- Carries an AGV's electrical units, about 2.5 kg, and takes up heat from four servo drivers.
- Datum: inner face of the rear wall on the centreline; u forward, y to the left.
- Four pillars with M5 threads: u 18.5 and 136.5, y ±178.
- Drivers, holes 112 apart along u about 73.5: y -107, -64, -21, 22.
- Fuse block, safety relay, radio, holes 80 apart about u 73.5: y -150, 68, 262.
- Contactor, resistor, relay at u 98.5, 134.5, 156.5: holes at y -279 and -199.
- Switch panel: u 42.5, y -279 and -211.
- Circuit board about u 77.5, y 165: holes 80 x 120.
- A sensor lead rises at u 16.5, y 105, in a 12 mm grommet hole.
- Room: y ±300; u to 155, or to 170 where y is below -185. A camera lead 5 mm thick rises within it at u 151.5, y 120.
- No access from beneath. 200 a year.

With no access from beneath, every unit must screw into the plate. At 5 mm it gives M4 screws seven threads, so no nuts are needed. Aluminium 5052 spreads the drivers' heat over the whole area, where steel of the same thickness would keep more of it under them.

The plate is flat, 142 x 580 mm, laser-cut and tapped in a jig: 22 holes M4 for the units and the switch panel, and four M3 for the board. Four 5.5 mm holes take the pillar screws.

The relay at u 156.5 lies beyond the general front edge. A tab 19 mm deep and 102 mm long at that end carries it, and the rest of the edge stays back to leave room for what passes in front. At u 147.5 it clears the camera lead by only 1.5 mm, and the lead can chafe on the bare edge as the vehicle shakes: rubber edging must be pushed on there, from y 100 to 140, for the lead to rest against. The corners are rounded to 8 mm.

The part in CadQuery (millimetres):

```python
"""Electrical plate. A tab at its right end carries the precharge relay.

The constants give x from the vehicle's middle: u = x + 448.5. The solid's origin is the middle of the 142 x 580 underside, at u 76.5, y 0; z points up."""

import cadquery as cq

PANEL_Y = -245
GEAR_PITCH = 80
EDGE_X = 432
EDGE_LEADS, EDGE_LEAD_D = [(EDGE_X, 105), (-EDGE_X, 105)], 12
PILLARS = [(x, y) for x in (-430, -312) for y in (-178, 178)]
SHELF_X, SHELF_L, SHELF_W, SHELF_T, SHELF_TAB = -372, 142, 580, 5, (19, 102)
GEAR_X = -375
DRIVER_Y, DRIVER_PITCH = (-107, -64, -21, 22), 112  # right wheel, turntable, lift, left wheel
BLOCK_Y, RELAY_Y, BRIDGE_Y = -150, 68, 262
CONTACTOR_X = -350
RESISTOR_X = -314
PRECHARGE_X = -292
CONTACTOR_Y = -239
PANEL_X = -426
PANEL_SCREWS = [(PANEL_X + 20, PANEL_Y + s * 34) for s in (-1, 1)]
BOARD_AT = (-371, 165)
BOARD_HOLES = (80, 120)
SHELF_SCREWS = [(GEAR_X + s * DRIVER_PITCH / 2, y) for y in DRIVER_Y for s in (-1, 1)] + [
    (GEAR_X + s * GEAR_PITCH / 2, y) for y in (BLOCK_Y, RELAY_Y, BRIDGE_Y) for s in (-1, 1)] + [
    (x, CONTACTOR_Y + s * GEAR_PITCH / 2) for x in (CONTACTOR_X, RESISTOR_X, PRECHARGE_X) for s in (-1, 1)]
BOARD_SCREWS = [(BOARD_AT[0] + sx * BOARD_HOLES[0] / 2, BOARD_AT[1] + sy * BOARD_HOLES[1] / 2) for sx in (-1, 1) for sy in (-1, 1)]

a, b, (out, along) = SHELF_L / 2, SHELF_W / 2, SHELF_TAB
plate = (
    cq.Workplane("XY")
    .polyline([(-a, -b), (a + out, -b), (a + out, along - b), (a, along - b), (a, b), (-a, b)])
    .close()
    .extrude(SHELF_T)
    .edges("|Z")
    .fillet(8)
)
for d, places in ((5.5, PILLARS), (4, SHELF_SCREWS + PANEL_SCREWS), (3, BOARD_SCREWS), (EDGE_LEAD_D, EDGE_LEADS[1:])):
    plate = (
        plate.faces(">Z")
        .workplane(origin=(0, 0, 0))
        .pushPoints([(x - SHELF_X, y) for x, y in places])
        .hole(d)
    )

result = plate
```
